Under an exoskeleton's foot, this plate brings the push-off force from the ball of the foot to a stirrup that leads it up to the ankle on the foot's outer side. Distances are ahead of or behind the ankle axis, and from the foot's middle line.

- Load: 981 N upward, 143 mm ahead, at every step.
- The stirrup lies on top, from 38 mm ahead to 38 behind. It has M5 threads at ±45 mm, 16 ahead and 29 behind.
- Strap anchors are screwed down from above with M3 screws at ±51 mm; 59, 85, 127 and 153 ahead. Each pulls with 420 N.
- A plastic footplate, 120 mm wide, reaching 71 mm behind and 222 ahead, surrounds it. Under the heel it must pass through to the tread, below a 26 mm force film 39 mm behind.
- The tread is glued beneath, so nothing may stand out there.
- At most 10 mm thick.
- 80 a year, the same for both feet.

The plate is a cantilever from the stirrup, bent most at its front edge: 981 N × 105 mm = 103 Nm. There I leave it whole, 115 × 8 mm, and it sees 84 MPa on average. As the stirrup takes the load up on one side, I estimate up to 170 MPa there, still to be tested.

Further forward the moment falls, so a window opens toward the ball. Beside it the two side strips are stressed most about 110 mm ahead, where they are some 29 mm wide together. They carry 32 Nm there, at about 103 MPa. A second window lets the footplate's plastic through under the heel.

7075-T6 has the strength for this at 8 mm. Outline and windows are milled from plate, then it is drilled, tapped and anodised. A laser would leave fine cracks in the edges of this alloy, and push-off would open them further at every step.

Push-off stretches the underside. So the M3 holes are blind, drilled 6 mm deep from above and tapped for 5, and no thread notches that face. The four M5 screws come from below with sunk heads, flush for the tread.

The plate ends 172 mm ahead. It is symmetrical and fits both feet.

The part in CadQuery (millimetres):

```python
"""Sole plate."""

import cadquery as cq

CLEAR = {2: 2.4, 2.5: 2.9, 3: 3.4, 4: 4.5, 5: 5.5, 6: 6.6, 8: 9}
PITCH = {2: 0.4, 2.5: 0.45, 3: 0.5, 4: 0.7, 5: 0.8, 6: 1, 8: 1.25}
SUNK_HEAD = 2.24  # ISO 10642 head, in diameters
STIRRUP_X = 60
STIRRUP_Y = (-38, 38)
HEEL_Y = 71
SOLE_T, SOLE_INSET, SOLE_END = 8, 2.5, -172  # the plate under heel and ball
STIRRUP_SCREWS = [(x, y) for x in (-45, 45) for y in (-16, 29)]
FOOT_STRAPS = (-72, -140)
ANCHOR_SCREW_X = 51
ANCHOR_SCREW_Y = 13
ANCHOR_TAPPED, ANCHOR_DRILLED = 5, 6  # blind, so that the sole plate's underside, which push-off stretches, stays whole

ANCHOR_SCREWS = [(j * ANCHOR_SCREW_X, y + k * ANCHOR_SCREW_Y) for j in (-1, 1) for y in FOOT_STRAPS for k in (-1, 1)]


def symmetric(side):
    """A plate from the corners of its half at +X."""
    corners = side + [(-x, y) for x, y in side[::-1]]
    return cq.Workplane("XY").polyline(corners).close().extrude(SOLE_T)


def sole_plate_plan():
    half, heel = STIRRUP_X - SOLE_INSET, HEEL_Y - SOLE_INSET
    return (
        symmetric([(half, SOLE_END), (half, heel)])
        .edges("|Z and <Y").fillet(12)
        .edges("|Z and >Y").fillet(48 - SOLE_INSET)
    )


def sole_windows():
    """Under ball and heel; the plate is whole at the stirrup's front edge, where it is bent most."""
    ball = (
        symmetric([(45, SOLE_END + 6), (45, -112), (12, STIRRUP_Y[0] - 26)])
        .edges("|Z and (not <Y) and (not >Y)").fillet(30)
        .edges("|Z and <Y").fillet(8)
        .edges("|Z and >Y").fillet(10)
    )
    heel = (
        symmetric([(8, STIRRUP_Y[0] + 26), (35, 14), (35, HEEL_Y - 9)])
        .edges("|Z and (not <Y)").fillet(24)
        .edges("|Z and <Y").fillet(8)
    )
    return ball, heel


def flat_sole_plate():
    """Carries the ankle's moment from the ball of the foot to the stirrup"""
    ball, heel = sole_windows()
    return sole_plate_plan().cut(ball).cut(heel)


plate = (
    flat_sole_plate()
    # countersunk from the underside; this plane's local axes are (y, x)
    .copyWorkplane(cq.Workplane("YX"))
    .pushPoints([(y, x) for x, y in STIRRUP_SCREWS])
    .cskHole(CLEAR[5], SUNK_HEAD * 5, 90)
)
top = cq.Workplane("XY", origin=(0, 0, SOLE_T))
plate = plate.copyWorkplane(top).pushPoints(ANCHOR_SCREWS).hole(3, ANCHOR_TAPPED)
plate = plate.copyWorkplane(top).pushPoints(ANCHOR_SCREWS).hole(3 - PITCH[3], ANCHOR_DRILLED)

result = plate
```
